Inside a robot's turret, the cable bundle comes up on the turning axis and must be held at two clips, one below the point where it branches and one above. Take the axis and the gear case's top face as datum, with x pointing away from the drive motor. The clips sit on a face 12 mm to one side of the middle plane, with M5 screws at x = 18, 50 mm up, and x = 68, 102 mm up. The gear case offers two M6 tapped holes at x = 55 and 75, 9 mm to the other side. A cap stands on the axis, 88 mm across for the first 6 mm and then 64 mm up to 28 mm. The upper cable pulls sideways with up to 50 N as the arm moves; its clip holds it 15 mm higher than the screw. The air is dry but greasy. 500 a year.

One bend is enough: a foot on the gear case and an upright web that carries both clips. It is laser-cut from 3 mm DC01 and zinc plated.

The foot is 50 mm wide and stops 1 mm short of the cap's flange. From there the web climbs beside the cap and sends an arm across above it to the lower clip. The arm's underside stays over the cap's top, so the cables can rise freely on the axis.

The clip holes are tapped M5 straight into the web. Three millimetres give almost four threads, and no one has to hold a nut behind the plate inside the turret. The upper cable's 50 N acts 111 mm above the bend, which makes 5,550 N mm on a 50 × 3 mm section, or 74 MPa. DC01 takes that; at 2 mm the stress would be 167 MPa, and DC01 can yield from 140 MPa.

CAD program (CadQuery, mm):

```python
"""Cable bracket, drawn with its web lying flat.

The brief's x runs toward -x here, and its height toward +y, from the gear case's top at y = CASE_TOP.
The clips sit on the face z = 3; the middle plane is z = 15.
"""

import math
import cadquery as cq

CASE_TOP = 212
BRACKET_CLIPS = [(-18, 262), (-68, 314)]
t = 3
outline = [(-95, CASE_TOP + 6, 0), (-45, CASE_TOP + 6, 0), (-45, 240, 8), (10, 250, 6), (10, 274, 6),
           (-40, 284, 10), (-40, 345, 6), (-85, 345, 6)]

# The web, with the tapped holes for the clips
web = (
    cq.Workplane("XY")
    .polyline([(x, y) for x, y, r in outline]).close()
    .pushPoints(BRACKET_CLIPS).circle(5 / 2)
    .extrude(t)
)
for x, y, r in outline:
    if r:
        web = web.edges("|Z").edges(cq.selectors.NearestToPointSelector((x, y, t / 2))).fillet(r)

# The flange, bent up from the web's edge with inside radius t
bend_y, bend_z = CASE_TOP + 2 * t, 2 * t
c = math.sqrt(0.5)
flange = (
    cq.Workplane("YZ", origin=(-95, 0, 0))
    .moveTo(bend_y, 0)
    .threePointArc((bend_y - 2 * t * c, bend_z - 2 * t * c), (CASE_TOP, bend_z))
    .lineTo(CASE_TOP, 36)
    .lineTo(CASE_TOP + t, 36)
    .lineTo(CASE_TOP + t, bend_z)
    .threePointArc((bend_y - t * c, bend_z - t * c), (bend_y, t))
    .close()
    .extrude(50)
)
flange_holes = (
    cq.Workplane("XZ", origin=(-95, CASE_TOP + t, 0))
    .pushPoints([(20, 24), (40, 24)])
    .circle(6.6 / 2)
    .extrude(t)
)

result = web.union(flange.cut(flange_holes))
```
